On a wafer lift's aluminium tray, a hard-wearing surface must carry the cassette's locators and rests and take cassettes set down with up to 100 N. Positions are forward/sideways from a point on the tray's centre line, 21 in from its arm-side edge. M3 screws reach threads below, on both sides of the line, at 58/55.5, 59/109, 72/106, 87/105, 100/106, 117.5/14, 185/65, 194.5/65, 204/65, 194.5/83, 204/83, 212/88, 221.5/88, 212/106, 221.5/106, 216.5/70 and 226/70, and M2.5 screws at 228.5/55.5. A spring 6.5 across works through the surface at 128/37, on the left only, looking forward, and its 11 wide cap must land there. Two guides stand on the tray; their slanted faces run from 223/126 to 259/88. The tray's own screw stands at 242/0, on a 7 wide washer. The surface is wiped with isopropanol. 150 a year are wanted.

This is a flat surface with 37 holes and no bends, so it is laser cut in one pass from 1.5 mm stainless 304, then brushed and passivated. The tray and the threaded plate beneath carry the load; the sheet only has to resist wear.

The 34 M3 holes are 3.4 and the two M2.5 holes 2.9, so the threads below set the position of each part. The plunger's hole is 9. That passes the 6.5 spring and leaves a 1 wide ledge all round for the 11 cap to land on.

The plate is 225 wide, which leaves 1.8 of metal outside the outermost holes, and runs from 23 to 238 forward, 0.5 short of the tray screw's washer. Its front corners come close to the guides' slanted faces. A radius of 5 clears them by about 0.5, where a radius of 3 would touch.

The part in OpenSCAD (millimetres):

```openscad
// Deck plate.

$fn = 96;

CLEAR_2_5 = 2.9;
CLEAR_3 = 3.4;
THICK_SHEET = 1.5;
DECK_Y = [23, 238];
DECK_W = 225;
DECK_R = 5;
DECK_SCREWS = [for (s = [-1, 1]) [58, s * 55.5]];
FRONT_SPARES = [for (s = [-1, 1]) [59, s * 109]];
LOCATOR_PITCH = 9.5;  // of a locator's two screws
SPARE_ROWS = [[212, 106, 2], [212, 88, 2], [194.5, 83, 2], [185, 65, 3]];  // a row's first hole and count
SPARE_RESTS = [[72, 106], [100, 106]];  // single holes
SPARE_FIXINGS = concat(
    [for (row = SPARE_ROWS) for (k = [0 : row[2] - 1]) [row[0] + k * LOCATOR_PITCH, row[1]]],
    SPARE_RESTS
);
DECK_SPARE_HOLES = [for (s = [-1, 1]) for (p = SPARE_FIXINGS) [p[0], s * p[1]]];  // over open threads for the locators and rests of other cassettes
LOCATOR_FIXINGS = [for (k = [0 : 1]) [216.5 + k * LOCATOR_PITCH, 70]];
REST_POINTS = [[228.5, -55.5], [228.5, 55.5]];
FRONT_REST_POINTS = [for (s = [-1, 1]) [87, s * 105]];
HBAR_Y = 128;
HBAR_SCREWS = [[117.5, -14], [117.5, 14]];
LOCATOR_SCREWS = [for (s = [-1, 1]) for (p = LOCATOR_FIXINGS) [p[0], s * p[1]]];
DECK_HOLES = concat(DECK_SCREWS, LOCATOR_SCREWS, HBAR_SCREWS, FRONT_REST_POINTS, FRONT_SPARES, DECK_SPARE_HOLES);  // for M3, through deck and tray into the threaded plate beneath
PLUNGER_V = 37;
PLUNGER_HOLE = 9;

module holes(points, d) {
    for (p = points)
        translate(p) circle(d = d);
}

module deck() {
    linear_extrude(THICK_SHEET)
        difference() {
            offset(r = DECK_R) offset(delta = -DECK_R)
                translate([DECK_Y[0], -DECK_W / 2])
                    square([DECK_Y[1] - DECK_Y[0], DECK_W]);
            holes(DECK_HOLES, CLEAR_3);
            holes([[HBAR_Y, PLUNGER_V]], PLUNGER_HOLE);
            holes(REST_POINTS, CLEAR_2_5);
        }
}

deck();
```
